The front edge of a glass cutting table needs a border. It is where operators lean and where sheets are slid on, so it must not chip glass or catch sleeves. The table is 4000 wide. Its plywood deck stops 30 short of the steel frame's outer face, and the border fills that ledge along the whole front. It stands on the frame's top tube, 28.4 below the felt surface, and ends flush with the felt. At both corners it meets side borders that are also 30 wide, and no end face should show there. It bears on the steel below and on the deck's edge behind. Indoors, with knocks every day. Make 60 a year.

Glass edges chip on steel, and soft wood would soon be dented by them. Maple is hard enough to last and still kinder to glass than metal, and it glues well to the plywood.

The strip is 30 wide and 28.4 high, which fills the ledge and ends level with the felt. The two front edges are rounded to 3, so that no sleeve catches there. The two back edges are square, as a round of 3 would leave a groove 3 wide and 3 deep along the felt, where the leading edge of a tilted sheet could drop in and catch the felt. The designer of the side borders is asked to make their two back edges square too, so that the mitres match. Top and bottom are alike, so the strip has no wrong way up until it is painted.

It starts as planed and rounded strip and is sawn to 4000 over its long side, with a 45 degree mitre at each end. The mitres meet the side borders and hide the end grain. They meet in a sharp upright corner, which would catch a sleeve and splinter when knocked, so it is sanded to a radius of 3 once both borders are glued, and touched up with paint. The program shows the strip before that, with its mitres as sawn. The glued joint needs no screws, so there is no metal near the glass. Paint seals the wood, except on the back and the underside, which are glued to the plywood and the steel and stay bare so that the glue holds on the maple itself.

CAD program (CadQuery, mm):

```python
"""End strip.

The origin is in the middle of the strip, 14.2 above the frame's top tube; +Y points out of the table's front.
"""

import cadquery as cq

FELT = 3
BOARD = 25.4
HALF = 2000
STRIP = {"w": 30, "h": FELT + BOARD}
FRONT_R = 3  # on the two front edges; the back ones are square, to leave no groove along the felt


def mitre(bar, axis_length, stock):
    """Cuts a bar along X at 45 degrees, long side toward +Y."""
    w, h = stock["w"], stock["h"]
    short = axis_length / 2 - w
    long = axis_length / 2 + w
    keep = (
        cq.Workplane("XY")
        .polyline([(-short, -w), (short, -w), (long, w), (-long, w)])
        .close()
        .extrude(h, both=True)
    )
    return bar.intersect(keep)


stock = STRIP
outside = 2 * HALF

bar = (
    cq.Workplane("XY")
    .box(outside + 2, stock["w"], stock["h"])
    .edges("|X and >Y")
    .fillet(FRONT_R)
)

result = mitre(bar, outside - stock["w"], stock)  # as sawn; the corners are sanded to 3 once both borders are glued
```
